- Carries the electrical, air and mass data of a palletizing station, and has to stay readable for the machine's life.
- Screwed flat to the painted rear wall of the cabinet by four 2.9 mm tapping screws. Their holes lie at ±81.5 mm across and ±54 mm up from the plate's centre, which is 927 mm above the floor.
- Room: 380 mm of wall width. A pressure switch ends at 815 mm and the roof starts at 1,123 mm.
- No load beyond being wiped, and brushed by passing clothes and hands.
- Cardboard dust, dry air, 5 to 40 °C.
- 200 a year.

Wiping for years rules out a printed sticker, and a coated plate would chip at its screws. Bare stainless 304 needs no coating and does not rust where it is scratched.

The plate carries no load, so 0.8 mm is enough to lie flat between its screws. It measures 175 × 120 mm, which puts each hole 6 mm from both edges and leaves the middle free for text. A blank plate would carry no data, so the text is laser engraved, dark and about 0.1 mm deep so that wiping does not wear it off, in letters at least 3 mm high. It gives the voltage, current, air pressure and mass, and the serial number. That number differs on every plate, so the text comes from an artwork file that goes with the order, and the model shows only the plate under it.

It is laser cut, holes included. They are 3.2 mm: the 2.9 mm screws pass freely and bite only in the wall, with a little room for error between the two hole patterns. The corners have a 3 mm radius and the cut edges are brushed, because sleeves and hands brush past.

The model, in OpenSCAD:

```openscad
// Rating plate.

$fn = 96;

RATING_W = 175;
RATING_H = 120;
RATING_T = 0.8;
CORNER_R = 3;
HOLE_D = 3.2;
HOLE_INSET = 6;
eps = 0.01;

module at_corners(x, y) {
    for (sx = [-1, 1], sy = [-1, 1])
        translate([sx * x, sy * y, 0])
            children();
}

module centred(w, h, r) {
    offset(r = r)
        square([w - 2 * r, h - 2 * r], center = true);
}

// The station's data are laser engraved on its front, dark and 0.1 deep,
// from the order's artwork; they are not modelled
module rating_plate() {
    difference() {
        linear_extrude(RATING_T)
            centred(RATING_W, RATING_H, CORNER_R);
        at_corners(RATING_W / 2 - HOLE_INSET, RATING_H / 2 - HOLE_INSET)
            translate([0, 0, -eps])
                cylinder(d = HOLE_D, h = RATING_T + 2 * eps);
    }
}

rating_plate();
```
